On top of the nylon gearbox of a robot vacuum cleaner, a small acetal pulley with gear teeth idles at about 440 rpm, and this part is its fixed bearing and keeps it from rising. Measured up from the face of the gearbox boss, which is 4.8 mm across and can take a blind hole down to -5.9, the pulley fills 0.1 to 6.4 mm, has a bore of 1.98 mm with a lead-in to 2.6 at its foot, and is pulled sideways by belt and gear with about 1 N at 4.5 mm; the robot's shell begins at 10 mm. It is fitted once, from above, after the pulley is in place, in 100,000 robots a year.

The pulley needs a smooth journal, a stop above it and a firm root in nylon. A headed steel pin gives all three in one piece, and cold heading makes it from wire with hardly any waste.

The shank is 1.8 mm, so the 1.98 mm bore runs with 0.18 mm of clearance. One newton at 4.5 mm bends it at the boss with 4.5 / 0.573 = 8 MPa, which is little for steel.

The head is 3.8 mm across, nearly twice the bore, and 1.2 high. With a shank of 12 mm and the head's underside at 6.6 mm, the pulley keeps 0.3 mm of end play in all, and 5.4 mm of shank sits in the boss. The head's top is at 7.8 mm, clear of the shell.

The tip is chamfered to find its hole. The buried end is 0.04 mm thicker than its hole, so that it grips the nylon.

CAD program (build123d, mm):

```python
"""Idler pin. Its origin is at the underside of the head, 6.6 above the face of the gearbox boss."""

from build123d import *

ADD = Mode.ADD
IDLER_PIN_D, IDLER_PIN_L, IDLER_HEAD = 1.8, 12, (3.8, 1.2)


def turned(profile, mode=ADD):
    """Revolves (radius, height) points about z."""
    with BuildSketch(Plane.XZ) as sketch:
        Polygon(*profile, align=None)
    return revolve(sketch.sketch, Axis.Z, mode=mode)


def idler_pin_profile():
    r, (head_d, head_h) = IDLER_PIN_D / 2, IDLER_HEAD
    return [(0, -IDLER_PIN_L), (r - 0.2, -IDLER_PIN_L), (r, 0.3 - IDLER_PIN_L), (r, 0), (head_d / 2, 0), (head_d / 2, head_h - 0.4), (head_d / 2 - 0.5, head_h), (0, head_h)]


with BuildPart() as pin:
    turned(idler_pin_profile())

result = pin.part
```
